- Keeps dust out of the two pitch drums of a drone's camera mount, one cap at each end.
- Datum: the centre between the drums; distances run outward along their common axis.
- Drum: 18 mm across, ending at 22.9 mm. From there a spigot of 16.6 mm goes on to 24.8 mm.
- In one drum, a fixed motor flange 15.4 mm across reaches out to 25.4 mm. In the other, two 1 mm leads turn sideways at 24.6 mm.
- Cables leave both drums toward the rear, through a slot in spigot and drum. It is 2.3 mm wide at the spigot's end and narrows to 1.9 mm at its foot, at 20.6 mm.
- Nothing turns against the cap. It sees only light knocks and is not opened in service.
- 40,000 a year.

This is a light cover, so a thin PC-ABS moulding bonded to the drum is enough; screws would need more room than the spigot has. The skirt has a bore of 16.7 mm, which centres it on the spigot and leaves 0.05 mm all round for glue. Outside it is 18.6 mm, slightly larger than the drum, so a small error of centring doesn't show as a step.

The inner face lies at 25.9 mm, 0.5 mm clear of the motor's flange, and the leads have room to turn under it. The end is up to 1.4 mm thick and bevelled at its edge against knocks.

One notch, 2.4 mm wide, continues the cable slot. The cap is symmetrical about the notch, so the same part fits both ends with its notch to the rear.

Notch and slot together leave an opening 4.5 mm long, from 20.6 to 25.1 mm, of which the leads fill only about 1 mm. Left open, the other 3.5 mm lets dust in, so once the cap is bonded, the rest of the opening is filled with neutral-cure silicone, kept within the wall so that it doesn't reach the turning parts inside. I chose a paste of the alkoxy type: it doesn't run, and it attacks neither PC-ABS nor copper. The camera stays still until it has set.

CAD program (FreeCAD, mm):

```python
"""Drum cap."""

import FreeCAD as App
import Part
from FreeCAD import Vector

DRUM_D = 18
DRUM_CAP_X = (23, 27.3)
SPIGOT_D = 16.6

(x0, x1), r = DRUM_CAP_X, DRUM_D / 2

# profile of (radius, x), revolved about the x axis
profile = [
    (SPIGOT_D / 2 + 0.05, x0),
    (r + 0.3, x0),
    (r + 0.25, x1 - 1.5),
    (r - 1.25, x1),
    (r - 1.9, x1),
    (r - 2.1, x1 - 0.2),
    (0.7, x1 - 0.2),
    (0, x1 - 0.5),
    (0, x1 - 1.4),
    (SPIGOT_D / 2 - 0.6, x1 - 1.4),
    (SPIGOT_D / 2 + 0.05, x1 - 2),
]
points = [Vector(x, radius, 0) for radius, x in profile]
face = Part.Face(Part.makePolygon(points + [points[0]]))
cap = face.revolve(Vector(0, 0, 0), Vector(1, 0, 0), 360)

# way of the cable; silicone fills the rest once the cap is bonded
cable_way = Part.makeBox((x1 - 2.2) - (x0 - 1), 3, 2.4, Vector(x0 - 1, 7, -1.2))
cap = cap.cut(cable_way)

result = cap
Part.show(result)
```
